A robot's tool slide ends in a plate with a standard row of threads, and the valve holder needs something to join it to them. That is this part; one per robot, 400 a year.

Datum: centre of the tool plate's front face, which is 87 mm wide and 10 high. Threads along its middle line: M5 at x ±19 and ±25, M4 at x ±34.

The holder's back is 24 wide and 17 high, with two M4 threads at x ±6, 8 deep. In front of it is a ring 37 across, centred on the valve's axis, 34 ahead of the holder's back. The holder must be fixed before the pair goes onto the tool plate, and the pair must come off with a straight key once the valve and its clamping screw are out.

Design for the heaviest tool the slide may carry, 6 kg on the valve's axis. Sealant gets on it and is wiped off.

A flat plate does this, 96 x 32 x 6 mm, milled from 6061 bar. It is anodised black, which wipes clean.

The holder is screwed on first, from behind, with two countersunk M4 screws at x ±6. Their heads lie flush, so the plate still sits flat on the tool face.

Of the M5 threads I use the pair at ±25. At ±19 the 37 mm ring would stand in the way of the key.

The 6 kg tool hangs 40 mm ahead of the tool face: 59 x 40 = 2,360 N·mm. The screws sit on the middle line of a face only 10 mm high. The joint stays closed up to its top edge as long as the centre of pressure lies within a sixth of that height from the middle, so they need 2,360 x 6 / 10 = 1,420 N of preload between them. Two M5 screws give several times that.

Eight more M4 threads, at x ±25 and ±40 and 10 mm above and below the middle, stay free.

CAD program (build123d, mm):

```python
"""Valve bracket."""

from build123d import *

THREAD_PITCH = {3: 0.5, 4: 0.7, 5: 0.8, 6: 1, 20: 1.5}
CLEARANCE = {3: 3.4, 4: 4.5, 5: 5.5, 6: 6.6}
TOOL_M5 = (19, 25)
BRACKET_W, BRACKET_H, BRACKET_T, HOLDER_SCREW_X = 96, 32, 6, 6
BRACKET_HOLES = [(x, z) for x in (-40, -25, 25, 40) for z in (-10, 10)]
FRONT = (0, -1, 0)
STANDING = (Align.CENTER, Align.CENTER, Align.MIN)
CUT = Mode.SUBTRACT


def across(size, about=0):
    return about - size / 2, about + size / 2


def rod(points, way, d, length, mode=Mode.ADD):
    with Locations(*(Plane(p, z_dir=way) for p in points)):
        Cylinder(d / 2, length, align=STANDING, mode=mode)


def drill(points, way, d, depth):
    rod(points, way, d, depth, CUT)


def tap(points, way, m, depth, through=False):
    """Tapped holes; a blind one is drilled two pitches deeper than its thread."""
    drill(points, way, m, depth)
    if not through:
        drill(points, way, m - THREAD_PITCH[m], depth + 2 * THREAD_PITCH[m])


def countersink(points, way, m, depth):
    drill(points, way, CLEARANCE[m], depth)
    with Locations(*(Plane(p, z_dir=way) for p in points)):
        Cone(1.12 * m, m / 2, 0.62 * m, align=STANDING, mode=CUT)


with BuildPart() as bracket:
    with BuildSketch(Plane.XZ):
        RectangleRounded(BRACKET_W, BRACKET_H, 2)
    extrude(amount=BRACKET_T)
    drill([(x, 0, 0) for x in across(2 * TOOL_M5[1])], FRONT, CLEARANCE[5], BRACKET_T)
    countersink([(x, 0, 0) for x in across(2 * HOLDER_SCREW_X)], FRONT, 4, BRACKET_T)
    tap([(x, 0, z) for x, z in BRACKET_HOLES], FRONT, 4, BRACKET_T, through=True)

result = bracket.part
```
